This part carries the turning spit of a doner grill across the machine's base; 150 are needed a year. Measure x from the face of the upright track plate at its left end, y rearward from the spit's axis and z up from the bench. The spit stands at x 310.5 and loads it with 1,560 N and 20 N m. Its bearing housing sits at z 94, with a spigot 44 mm across and 3.5 mm long and four M6 screws on a 65 mm circle, which also hold the gearbox below. At the right, a 30 mm square tube has its face at x 620.5, and a levelling foot stands at x 603.5, y 15. A pan's rear wall is at y -58. Two tray rails cross at x 64.5 to 81.5 and 397.5 to 414.5, with their tops at z 62. Fat and water drip on it.

The beam has to bridge 600 mm with a heavy load near the middle, and leave room for a gearbox underneath. I fold a downward-open channel from 4 mm stainless steel 304, 130 mm wide and 40 mm high: the gearbox hangs between the flanges, and water runs off the closed top. The sheet is just thicker than the 3.5 mm spigot, so the spigot can't touch the gearbox.

The laser cuts the 44.2 mm bore and four 6.6 mm holes before folding. Both flanges are notched 8 mm high and 17.4 mm wide where the tray rails pass, which leaves 0.2 mm at each side.

The foot takes 803 N. Bending is about 72 MPa at the bore and 75 MPa at the inner edge of the right notch, where only 32 mm of the height is left. Yield is about 205 MPa.

The model, in FreeCAD:

```python
"""Spit beam. The origin lies on the bench, 199.5 left of the track plate's face and 320 in front of the spit's axis."""

import math
import FreeCAD as App
import Part
from FreeCAD import Vector

CLEAR = {3: 3.4, 4: 4.5, 5: 5.5, 6: 6.6, 8: 9, 10: 11}
TRACK_X = 189.5
TRACK_T = 10
TRACK_X1 = TRACK_X + TRACK_T
TUBE_Z = 54
RAIL_X = 820
BEAM_Y0, BEAM_Y1, BEAM_TOP, BEAM_T = 265, 395, 94, 4
RUNNER_X = (266, 612)
RUNNER_FOOT = 15
RUNNER_T = 2
PAN_Z0 = 62
SPIT_X = 510
SPIT_Y = 320
REDUCER_CIRCLE = 65

SPIT = Vector(SPIT_X, SPIT_Y, 0)
HOUSING_SCREWS = [
    Vector(REDUCER_CIRCLE / 2 * math.cos(math.radians(a)), REDUCER_CIRCLE / 2 * math.sin(math.radians(a)), 8)
    for a in (45, 135, 225, 315)
]


def holes(places, d, depth=14, start=0):
    """Round holes that begin start below each place."""
    return [Part.makeCylinder(d / 2, depth, place - Vector(0, 0, start + depth)) for place in places]


def block(x0, x1, y0, y1, z0, z1):
    return Part.makeBox(x1 - x0, y1 - y0, z1 - z0, Vector(x0, y0, z0))


def round_top(shape, radius):
    """Round the two long top edges, which run along x."""
    box = shape.BoundBox
    middle_y = (box.YMin + box.YMax) / 2
    edges = [
        e for e in shape.Edges
        if abs(e.CenterOfMass.z - box.ZMax) < 0.01 and abs(e.CenterOfMass.y - middle_y) > 1
    ]
    return shape.makeFillet(radius, edges)


def folded(t, x0, x1, y0, y1, z0, z1):
    """Channel of sheet of thickness t, open below, bent to an inside radius of t."""
    outside = round_top(block(x0, x1, y0, y1, z0, z1), 2 * t)
    inside = round_top(block(x0, x1, y0 + t, y1 - t, z0, z1 - t), t)
    return outside.cut(inside)


beam = folded(BEAM_T, TRACK_X1, RAIL_X, BEAM_Y0, BEAM_Y1, TUBE_Z, BEAM_TOP)

top = SPIT + Vector(0, 0, BEAM_TOP)
cuts = holes([top], 44.2)
cuts += holes([top + screw for screw in HOUSING_SCREWS], CLEAR[6])
for x, k in zip(RUNNER_X, (1, -1)):
    x0, x1 = sorted((x - k * (RUNNER_T + 0.2), x + k * (RUNNER_FOOT + 0.2)))
    cuts.append(block(x0, x1, BEAM_Y0, BEAM_Y1, TUBE_Z, PAN_Z0))

result = beam.cut(cuts)
Part.show(result)
```
